In a small walking robot, the upper part of each leg is a rigid triangle of three flat bars, pinned at its corners. This bar is the side from the hip to the top corner.

1. Hip: a fixed shaft of 1.1 mm wire, on which the bar swings through just under 50° once a second.
2. Top corner: an M2 screw, 20 mm from the shaft and parallel to it.
3. The bar may tilt on the shaft by no more than 4°, or the leg leans into its neighbours.
4. Between the screw's head and the next bar there is a slot of 1.15 mm.
5. When a pupil holds the leg against the motor, the bar takes up to 10 N along its length, in push or pull.
6. Dry indoor use, no lubrication. 600 a year, at very low cost.

A flat strip with two holes meets all of this, and 1 mm PVC sheet fits the 1.15 mm slot. PVC also runs dry on steel wire, so the hole itself is the bearing. The strips are routed, many to a sheet.

The hip hole is 1.15 mm. Its 0.05 mm of play across 1 mm of thickness allows 0.05 rad, or 2.9° of tilt. The screw hole is 2.1 mm.

Push decides the section. At 5 mm wide, I = 5 × 1³ / 12 = 0.42 mm⁴, and with E = 3 GPa the strip bows at about 30 N, three times the load. The weakest section, beside the screw hole, is 2.9 mm² and sees 3.4 MPa.

The ends reach 2.8 mm past the hole centres, which leaves 1.75 mm of material beyond the screw hole. The corners are rounded to 1.8 mm.

The model, in FreeCAD:

```python
"""Strip b."""

import FreeCAD as App
import Part
from FreeCAD import Vector

SHEET = 1  # white rigid PVC
SCREW_HOLE = 2.1
HIP_HOLE = 1.15  # a strip can tilt 3 degrees on its hip shaft, which keeps the leg in its plane
STRIP_W, STRIP_END, STRIP_R = 5, 2.8, 1.8
length = 20

piece = Part.makeBox(length + 2 * STRIP_END, STRIP_W, SHEET, Vector(-STRIP_END, -STRIP_W / 2, 0))
corners = [e for e in piece.Edges if e.BoundBox.ZLength > SHEET / 2]
piece = piece.makeFillet(STRIP_R, corners)
for x, hole in ((0, HIP_HOLE), (length, SCREW_HOLE)):
    piece = piece.cut(Part.makeCylinder(hole / 2, SHEET + 2, Vector(x, 0, -1)))

result = piece
Part.show(result)
```
